- Closes an unused connector opening on a servo motor, and can be removed if a connector is added later.
- Datum: centre of the opening's seat.
- Seat: four M2.5 threads on a 17 mm square, 6.3 mm deep, round an opening up to 18 mm square.
- A rubber gasket, 22 mm square and 0.5 mm thick when squeezed, lies between.
- The next connector has a 22 mm flange, centred 22.4 mm to one side.
- The bench uses one screw for all small connectors: it reaches 6.9 mm below its captive washers.
- IP67, coolant spray and chips; black like the housing.
- 20,000 a year.

Water at 1 m depth presses on the opening with only about 3 N, so the plate's real task is to squeeze the gasket evenly between its screws. A flat piece of 5052-H32 aluminium, 1.5 mm thick, spans the 17 mm between them.

That thickness also suits the common screw: 6.9 - 1.5 - 0.5 leaves 4.9 mm in the thread, nearly twice its diameter, without reaching the bottom of the hole.

The outline is 22 mm square, covering the whole gasket and leaving 0.4 mm to the neighbouring flange. Its 2.5 mm corner radii remove sharp points. The 2.9 mm holes give the M2.5 screws some freedom. Holes and outline are pierced and blanked in two stations, then the plate is tumbled and painted. It has no front or back, so it cannot be fitted wrongly.

The model, in CadQuery:

```python
"""Blanking plate; z = 0 is its underside, on the gasket, 0.5 mm above the opening's seat."""

import cadquery as cq

CLEAR = {2.5: 2.9, 3: 3.4, 4: 4.5, 6: 6.6}  # clearance holes by thread
SMALL_FLANGE = 22
SMALL_PITCH = 17
SMALL_FLANGE_T = 1.5


def square(pitch, x=0, y=0):
    return [(x + i * pitch / 2, y + j * pitch / 2) for i, j in ((-1, -1), (1, -1), (1, 1), (-1, 1))]


plate = (
    cq.Workplane("XY")
    .rect(SMALL_FLANGE, SMALL_FLANGE)
    .extrude(SMALL_FLANGE_T)
    .edges("|Z")
    .fillet(2.5)
    .faces(">Z")
    .workplane(origin=(0, 0, SMALL_FLANGE_T))
    .pushPoints(square(SMALL_PITCH))
    .hole(CLEAR[2.5])
)

result = plate
```
